- Covers a steering pinion where it meets a fixed toothed ring, for when the cart's side panel is off.
- Datum: pinion axis, at the top of the 30 mm plate that carries it round the ring.
- Pinion 95 across, from 6 to 61 up. Its washer, 56 across, reaches 69.
- The ring's axis is 262.5 in front; its teeth reach a radius of 225, from 10 to 60 up. Above them its rim has a radius of 210; below them the inner ring, which turns with the carrying plate, has one of 170.
- A fixed plate hangs overhead at 78. With the wheels steered 90 degrees, it ends 32.5 in front of the pinion's axis.
- The carrying plate's edge is 90 behind the axis, with two M6 threads at ±35, 15 below its top.
- It must come off outward with the pinion in place.
- Greasy; a hand's push at most. 120 a year.

Three sides and the top need closing; the fourth faces the ring. A tee-shaped blank of 2 mm S235 with three walls folded down does it without a weld.

The lid's underside is 71 up, 2 above the washer, and its top leaves 5 to the plate overhead. So the lid needs no slot, and the guard slides straight out once two screws are removed. A lid 7 lower would need a slot 60 wide for the washer. With the wheels steered 90 degrees, that would leave a hole 14 across beside the washer, right above the place where the teeth run together.

The lid, and the side walls from 63 up, reach over the ring's teeth to a radius of 213 about the ring's axis, 3 from its rim. Below 63 the walls run to 42 ahead, 2.5 from the teeth. The side walls stand 112 apart inside, 8.5 clear of the pinion, and end 1 above the carrying plate. The back wall is longer: it reaches down over the plate's edge to the two 6.6 screw holes. Where the walls meet, the corners stay open by about 4 mm for bending, too narrow for a finger.

The teeth run together 27 to either side of the axis and 39 ahead, some 30 from the side walls. There even a slot of 8 to 10 asks for 80 (ISO 13857). A lid and walls that ended 35 ahead would leave over 9 in front of the walls, and 18 over the ring's teeth. These leave 2.5 and 3, and some 6 where a wall stands between two teeth; a slot of up to 8 asks for 20.

Under the ring's teeth 10 stay open, and the guard can't close that firmly: a tongue on each side wall, 5 high and 56 long, would bend for good at some 14 N. The carrying plate's designer is asked for a flat 10 wide and 6 high, welded to the plate in line with each side wall from 44 to 98 ahead. It closes the gap to 4, and stands 2 clear of the wall and 2.5 of the inner ring. Without the flats, a fingertip still reaches the mesh from below. Each flat lies over one of the gearbox's M12 threads, 58 ahead, whose bolt ends 10 below the plate's top; its welds must stop short of that thread.

As the lid reaches over the ring's teeth, the guard goes on after the ring is in place.

The part in CadQuery (millimetres):

```python
"""Pinion guard. A lid with three folded walls, lying on its back: the origin is on the pinion's axis at the lid's top, 73 above the brief's datum, and z points down. With two flats on the carrying plate, under the ring, it keeps a hand out of the mesh while a side panel is off."""

import cadquery as cq

CLEAR = {3: 3.4, 4: 4.5, 5: 5.5, 6: 6.6, 8: 9, 10: 11, 12: 13.5, 16: 17.5, 20: 22, 24: 26}  # ISO 273 medium
SWIVEL_Z = 428
SWIVEL_T = 30
NOSE_HALF = 90
SWIVEL_TOP = SWIVEL_Z + SWIVEL_T
HOOD_W = 116
PINION_Y = 262.5  # from the ring's axis
HOOD_FRONT = 58  # before the front is cut to the ring
HOOD_RIM_R = 213  # of the front edge, about the ring's axis
HOOD_STEP = 10  # from the lid's top; below it the side walls end at WALL_FRONT
WALL_FRONT = 42
HOOD_TOP = 531
HOOD_T = 2
HOOD_SCREW_X = 35
ON_BASE = (True, True, False)
FROM_FRONT = (True, False, False)


def both(v):
    return (-v, v)


HOOD_BACK, HOOD_RELIEF, HOOD_SCREW_DROP = NOSE_HALF + HOOD_T, 2 * HOOD_T + 1, HOOD_TOP - SWIVEL_Z - SWIVEL_T / 2
SIDE_LEG = HOOD_TOP - SWIVEL_TOP - 1
SIDE_LENGTH = HOOD_FRONT + HOOD_BACK - HOOD_RELIEF
BACK_LEG = HOOD_SCREW_DROP + 12
BACK_WIDTH = HOOD_W - 2 * HOOD_RELIEF

# the lid with its side walls, bent to an inside radius of HOOD_T
sides = (
    cq.Workplane(origin=(0, -HOOD_FRONT, 0))
    .box(HOOD_W, SIDE_LENGTH, SIDE_LEG, centered=FROM_FRONT)
    .edges("|Y and <Z")
    .fillet(2 * HOOD_T)
)
sides = sides.cut(
    cq.Workplane(origin=(0, -HOOD_FRONT, HOOD_T))
    .box(HOOD_W - 2 * HOOD_T, SIDE_LENGTH, SIDE_LEG - HOOD_T, centered=FROM_FRONT)
    .edges("|Y and <Z")
    .fillet(HOOD_T)
)

# the lid with its back wall
back = (
    cq.Workplane(origin=(0, -HOOD_FRONT, 0))
    .box(BACK_WIDTH, HOOD_FRONT + HOOD_BACK, BACK_LEG, centered=FROM_FRONT)
    .edges("|X and <Z and >Y")
    .fillet(2 * HOOD_T)
)
back = back.cut(
    cq.Workplane(origin=(0, -HOOD_FRONT, HOOD_T))
    .box(BACK_WIDTH, HOOD_FRONT + HOOD_BACK - HOOD_T, BACK_LEG - HOOD_T, centered=FROM_FRONT)
    .edges("|X and <Z and >Y")
    .fillet(HOOD_T)
)

# the front follows the ring's rim
rim = cq.Workplane(origin=(0, -PINION_Y, 0)).circle(HOOD_RIM_R).extrude(HOOD_SCREW_DROP, both=True)

# the side walls pass over the ring's teeth, and stop short of them below
step = cq.Workplane(origin=(0, -HOOD_FRONT, HOOD_STEP)).box(
    2 * HOOD_W, 2 * (HOOD_FRONT - WALL_FRONT), HOOD_SCREW_DROP, centered=ON_BASE
)

screws = (
    cq.Workplane("XZ", origin=(0, HOOD_BACK, HOOD_SCREW_DROP))
    .pushPoints([(x, 0) for x in both(HOOD_SCREW_X)])
    .circle(CLEAR[6] / 2)
    .extrude(HOOD_T)
)

result = sides.union(back).cut(rim).cut(step).cut(screws)
```
